Under the pedestal of a collaborative arm, two of these members span the floor frame side by side. Each fits between two 80 x 80 mm rails whose inner faces are 480 mm apart, and lies flush with them above and below; the rails have 8 mm slots, 20 mm above and below their mid-height. Two 80 x 80 mm pedestal uprights stand on each member, with their axes 60 mm either side of its middle. Each upright is pulled down by four vertical M8 screws, 20 mm to each side of its axis across the member and 32 mm along it. When the arm stops hard, both uprights on one member pull up with 3.4 kN each while the other member is pressed down, and the next stop may reverse this. The joints must stay tight in a dry hall. The yearly need is 80.

The reversing pull sets the section. Each upright stands 180 mm from the nearer rail, so the bending moment is at most 3.4 kN x 0.18 m = 0.61 kN m, taking the ends as free to turn. An 80 x 80 slotted profile in 6063-T6 has a section modulus of about 43 cm³, which gives 14 MPa.

The profile also has what the uprights need: two slots along its top, 40 mm apart, exactly under their screws. Slot nuts take the pull, and the top needs no drilling.

I saw it to 480 mm and tap all four cores at each end M8, 17 mm deep. Four fasteners an end then share the 3.4 kN, 0.85 kN each, and their 40 mm square meets both slots of the rail. Both ends are alike, so the bar can't be fitted the wrong way round.

CAD program (CadQuery, mm):

```python
"""Bearer: drawn along z about its middle; +y is its top in the frame."""

import cadquery as cq

SIDES = (-1, 1)  # near, far
GRID = 40
HALF = GRID / 2
SLOT_W, SLOT_LIP, SLOT_DEEP = 8, 4.5, 12.2
SLOT_ROOM, SLOT_STRAIGHT, SLOT_FLOOR = 20, 2, 10  # the room under the lips
CORE_D = 6.8  # takes an M8 thread
PROFILE_R = 4
CHAMBER_NECK, CHAMBER_SKIN, CHAMBER_STEP = 13, 4.5, 3.3
M8 = 8
END_THREAD = 17
FRAME = 2 * GRID
SPINE_W = 640
MEMBER_L = SPINE_W - 2 * FRAME


def t_slot(mouth, lip, deep, room, straight, floor):
    """One slot, open toward +y at y = 0."""
    half = [(mouth / 2, 1), (mouth / 2, -lip), (room / 2, -lip), (room / 2, -lip - straight), (floor / 2, -deep)]
    points = [(-x, y) for x, y in half] + half[::-1]
    return cq.Workplane("XY").polyline(points).close().extrude(MEMBER_L / 2, both=True)


def chamber():
    """The hollow between the four cores."""
    arm = [
        (CHAMBER_NECK / 2, GRID - CHAMBER_SKIN),
        (CHAMBER_NECK / 2, GRID - CHAMBER_SKIN - CHAMBER_STEP),
        (SLOT_DEEP, GRID - SLOT_DEEP - SLOT_STRAIGHT),
    ]
    quarter = [*arm, (SLOT_DEEP, SLOT_DEEP), *[(y, x) for x, y in arm[::-1]]]
    side = [*quarter, *[(x, -y) for x, y in quarter[::-1]]]
    points = [(-x, y) for x, y in side] + side[::-1]
    return cq.Workplane("XY").polyline(points).close().extrude(MEMBER_L / 2, both=True)


bar = cq.Workplane("XY").box(FRAME, FRAME, MEMBER_L).edges("|Z").fillet(PROFILE_R)

slot = t_slot(SLOT_W, SLOT_LIP, SLOT_DEEP, SLOT_ROOM, SLOT_STRAIGHT, SLOT_FLOOR)
for s in SIDES:
    for turn in range(4):
        bar = bar.cut(slot.translate((s * HALF, GRID, 0)).rotate((0, 0, 0), (0, 0, 1), 90 * turn))

bar = bar.cut(chamber())
bar = bar.faces(">Z").workplane(origin=(0, 0, 0)).rarray(GRID, GRID, 2, 2).hole(CORE_D)

for end in ("<Z", ">Z"):
    bar = bar.faces(end).workplane(origin=(0, 0, 0)).rarray(GRID, GRID, 2, 2).hole(M8, END_THREAD)

result = bar
```
